One side of the tall cover round a milling machine's vertical axis. The cover travels along a beam with the saddle. Distances run back from the spindle's axis and up from the beam cover's top.

- Saddle: M5 threads 210 back, at heights 146, 303 and 454.
- Front sheet, welded on: outer face 45 in front of the axis, from 278 upward.
- Three ties of 20 x 6 flat bar, welded on: two at the rear, outer face 343 back, at heights 78 and 678; one under the top, 5 back. They carry the removable back sheet, which lies between the sides and has its top corner bevelled, 42 deep and 32 high.
- Lower front cover: M4 threads 24 in front of the axis, at −190, 36 and 258.
- Beam and bellows fill everything from 181 back, up to 0. A cable chain lies on the beam from 264 to 340 back, 47 high.
- That chain's end bracket, M5 screws at ±34 in height, sits 302 back and 310 up. Its leads enter through a 60 x 42 clamp.
- An 850 W motor, 142 back, from 503 to 681 up, needs air; leads cross above it up to 726.

Mist and chips reach it. 120 a year.

This is a flat panel: 2 mm DC01, laser-cut and powder-coated. The cover's front sheet is welded to its front edge, and three ties to its rear edge and top; together they stiffen it.

It is 390 deep and 945 high, so that it ends 12 above the highest leads. Its lower rear is cut away in a step. The front leg stops 178 back, 3 short of the bellows, and the rear part begins 58 up, 11 above the chain on the beam.

Twenty-five slots of 30 x 5, centred 626 up, let the motor's heat out. The chain's leads come in through a 60 x 42 opening with rounded corners. Its bracket screws into two M5 clinch nuts, so that nobody has to hold nuts inside the cover. The other holes are plain clearance holes for M5 and M4.

The model, in FreeCAD:

```python
"""Right head side. x = 0 is its inner face; the spindle's axis is at y = 1050, and the beam cover's top at z = 1362."""

import math
import FreeCAD as App
import Part
from FreeCAD import Vector

RIGHT = Vector(1, 0, 0)


def pm(size, about=0):
    return about - size, about + size


def row(count, pitch, about=0):
    return [about + (k - (count - 1) / 2) * pitch for k in range(count)]


def polar(radius, angle):
    return radius * math.cos(math.radians(angle)), radius * math.sin(math.radians(angle))


CLEAR = {3: 3.4, 4: 4.5, 5: 5.5, 6: 6.6, 8: 9, 10: 11, 12: 13.5, 16: 17.5}
CLINCH = {4: 5.4, 5: 6.4}                # holes for self-clinching nuts
SHEET = 2
CHAIN_MOUTH = (60, 42, 4)
BEAM_Z = 1248
BEAM_HALF = 112
HEAD_FRONT = 1005
HEAD_REAR = 1395
HEAD_LOW = 1155
HEAD_TOP = 2100
HEAD_BEVEL, HEAD_STEP = (42, 32), ((1228, 1366), (1283, 1420))
HEAD_BOLTS, NOSE_BOLTS = [(1260, z) for z in (1508, 1665, 1816)], [(1026, z) for z in (1172, 1398, 1620)]
HEAD_VENT = (1200, 1988)
CHAIN_Y = 1352
CHAIN_HIGH = 47
CHAIN_PITCH = 62.5
CHAIN_XS = (-370, -301)
CHAIN_TURNS = (0,) * 12 + (20, 61, 101, 131, 160, 163, 164, 165, 166, 167)
CHAIN_EARS = pm(34)


def drill(points, d, depth):
    return [Part.makeCylinder(d / 2, depth, Vector(0, y, z), RIGHT) for y, z in points]


def prism(points, length, radius):
    """A plate on x = 0 from (y, z) points, with its corners rounded."""
    corners = [Vector(0, y, z) for y, z in points]
    plate = Part.Face(Part.makePolygon(corners + corners[:1])).extrude(RIGHT * length)
    return plate.makeFillet(radius, [e for e in plate.Edges if e.BoundBox.XLength > length / 2])


def opening(size, y, z, depth):
    wide, high, corner = size
    (y0, y1), (z0, z1) = pm(wide / 2, y), pm(high / 2, z)
    return prism([(y0, z0), (y1, z0), (y1, z1), (y0, z1)], depth, corner)


def slots(points, size, depth):
    length, width = size
    r = width / 2
    half = length / 2 - r
    shapes = []
    for y, z in points:
        a, b = Vector(0, y - half, z - r), Vector(0, y + half, z - r)
        c, d = Vector(0, y + half, z + r), Vector(0, y - half, z + r)
        wire = Part.Wire([
            Part.LineSegment(a, b).toShape(),
            Part.Arc(b, Vector(0, y + half + r, z), c).toShape(),
            Part.LineSegment(c, d).toShape(),
            Part.Arc(d, Vector(0, y - half - r, z), a).toShape(),
        ])
        shapes.append(Part.Face(wire).extrude(RIGHT * depth))
    return shapes


def vents(x, y, step):
    """Seven staggered rows of four and three slots."""
    return [(a, b) for k, b in enumerate(row(7, step[1], y)) for a in row(4 - k % 2, step[0], x)]


def chain_pins():
    pins = [(CHAIN_XS[1], BEAM_Z + BEAM_HALF + SHEET + CHAIN_HIGH / 2)]
    for angle in CHAIN_TURNS:
        x, z = polar(CHAIN_PITCH, angle)
        pins.append((pins[-1][0] + x, pins[-1][1] + z))
    return pins


CHAIN_TOP = chain_pins()[-1][1]
CHAIN_NUTS = [(CHAIN_Y, CHAIN_TOP + z) for z in CHAIN_EARS]


def head_side():
    (dy, dz), (low, high) = HEAD_BEVEL, HEAD_STEP
    corners = [(HEAD_FRONT, HEAD_LOW), (low[0], HEAD_LOW), low, high, (HEAD_REAR, high[1]), (HEAD_REAR, HEAD_TOP - dz), (HEAD_REAR - dy, HEAD_TOP), (HEAD_FRONT, HEAD_TOP)]
    plate = prism(corners, SHEET, 2 * SHEET)
    cuts = slots(vents(*HEAD_VENT, (62, 24)), (30, 5), SHEET)
    cuts += drill(HEAD_BOLTS, CLEAR[5], SHEET)
    cuts += drill(NOSE_BOLTS, CLEAR[4], SHEET)
    return plate.cut(cuts)


side = head_side()
side = side.cut([opening(CHAIN_MOUTH, CHAIN_Y, CHAIN_TOP, SHEET)] + drill(CHAIN_NUTS, CLINCH[5], SHEET))

result = side
Part.show(result)
```
